Rear part of the case of a gas and valve unit. Service staff take it off to reach a 230 V power supply and a gas mixer, while the front hood with its hose couplings stays on. The unit is drawn out of its shelf for this.

Measured from the middle of the unit's floor, y back and z up:

- The floor tray is 617.4 mm wide, with side flanges 24 mm high. Each flange has 2.8 mm pilot holes at z = 14, y = 150 and 225.
- The tray's rear wall is 608.4 mm wide and 350.5 mm high, its outer face at y = 250.
- The front hood is 622 mm wide and 353 mm high, and ends at y = 125. The two should look like one case.
- The cover must be earthed by an M4 screw of its own, and must need a tool to open.

Indoors, wiped clean. 25 a year.

The tray already has a floor and a rear wall, so only a roof and two sides are missing. One strip with two bends makes all three.

I cut it by laser from 2 mm 5052-H32, which folds without cracking at a 2 mm inner radius. Its edges are brushed and it is powder-coated.

Outside it is 622 mm wide and 353 mm high, like the hood. Inside that leaves 618 mm, so 0.3 mm at each side of the tray's flanges, and 0.5 mm over the rear wall. Beside that wall a slit of 4.8 mm stays open at each side, too narrow for a finger. The cover is 124 mm deep and runs from y = 126 to 250, which leaves a 1 mm seam behind the hood. Without that gap, paint and folding errors would make the two parts touch.

Two 4 mm holes in each side meet the pilot holes and take 3.5 mm tapping screws. A 4.5 mm hole in the right side, at y = 200 and z = 70, is for the earth screw. On the inside, a circle of 12 mm round it is masked before powder-coating, so that the toothed washer under the earth tag lies on bare metal.

The model, in CadQuery:

```python
"""Valve cover."""

import cadquery as cq

SHEET = 2
BEND = 2
VALVE_L = 622
VALVE_W = 500
VALVE_H = 353
VALVE_COVER = 124
CLEARANCE = {2.5: 2.9, 3: 3.4, 4: 4.5, 5: 5.5, 6: 6.6, 8: 9}

COVER_SCREWS, COVER_EARTH = [(y, 14) for y in (150, 225)], (-200, VALVE_H - 70)
COVER_SCREW_HOLES = [(-y, VALVE_H - z) for y, z in COVER_SCREWS]


def make_valve_cover():
    """As folded, with its sides up: the roof's outside lies on z = 0, and y runs to the front. It goes behind the hood, over the supply and the gas mixer."""
    middle = (VALVE_COVER - VALVE_W) / 2
    inside = (
        cq.Workplane("XY", origin=(0, middle, SHEET))
        .box(VALVE_L - 2 * SHEET, VALVE_COVER, VALVE_H - SHEET, centered=(True, True, False))
        .edges("|Y and <Z")
        .fillet(BEND)
    )
    cover = (
        cq.Workplane("XY", origin=(0, middle, 0))
        .box(VALVE_L, VALVE_COVER, VALVE_H, centered=(True, True, False))
        .edges("|Y and <Z")
        .fillet(SHEET + BEND)
        .cut(inside)
    )
    screws = cq.Workplane("YZ").pushPoints(COVER_SCREW_HOLES).circle(4 / 2).extrude(VALVE_L, both=True)
    earth = cq.Workplane("YZ").pushPoints([COVER_EARTH]).circle(CLEARANCE[4] / 2).extrude(VALVE_L)
    return cover.cut(screws).cut(earth)


result = make_valve_cover()
```
